Each of the two hydraulic cylinders that lift the arms of a film slitter's unwind stand has an eye at both ends, and every eye turns on a pin whose free end needs a stop, so 120 stops are wanted a year. Taking the pin's free end face as datum, the pin is 34.9 mm across, stands out 41 mm and has a central M12 thread 30 mm deep; the eye on it is 40 mm wide, 70 mm across and bored 35 mm. The cylinder's 30 kN acts across the pin, so the stop sees only the small side thrust of an eye that rocks with every lift, in a dry hall at 10 to 40 °C.

The stop has to keep the eye on its pin without pinching it. A plain disc does this: the pin stands 1 mm longer than the eye is wide, so the disc can be clamped hard on the pin's end while the eye stays free.

At 50 mm across, the disc covers the rim of the eye's 35 mm bore by 7.5 mm all round. The 13.5 mm hole lets it sit up to 0.75 mm off centre on its M12 screw, which still leaves over 6.5 mm of cover. With a thickness of 5 mm, a screw 30 mm long engages 25 mm of thread and ends 5 mm short of the bottom.

The disc is turned off C45 bar, which needs no tool of its own for 120 a year. The outer edges have a 0.5 mm chamfer, and zinc plating is enough for a dry hall.

CAD program (FreeCAD, mm):

```python
"""End washer."""

import FreeCAD as App
import Part
from FreeCAD import Vector

CLEAR = {4: 4.5, 5: 5.5, 6: 6.6, 8: 9, 10: 11, 12: 13.5, 16: 17.5, 20: 22}  # ISO 273

outer = 50
bore = CLEAR[12]
z = (0, 5)
edge = 0.5

base = Vector(0, 0, z[0])
ring = Part.makeCylinder(outer / 2, z[1] - z[0], base)
rims = [e for e in ring.Edges if isinstance(e.Curve, Part.Circle)]
ring = ring.makeChamfer(edge, rims)
ring = ring.cut(Part.makeCylinder(bore / 2, z[1] - z[0], base))

result = ring
Part.show(result)
```
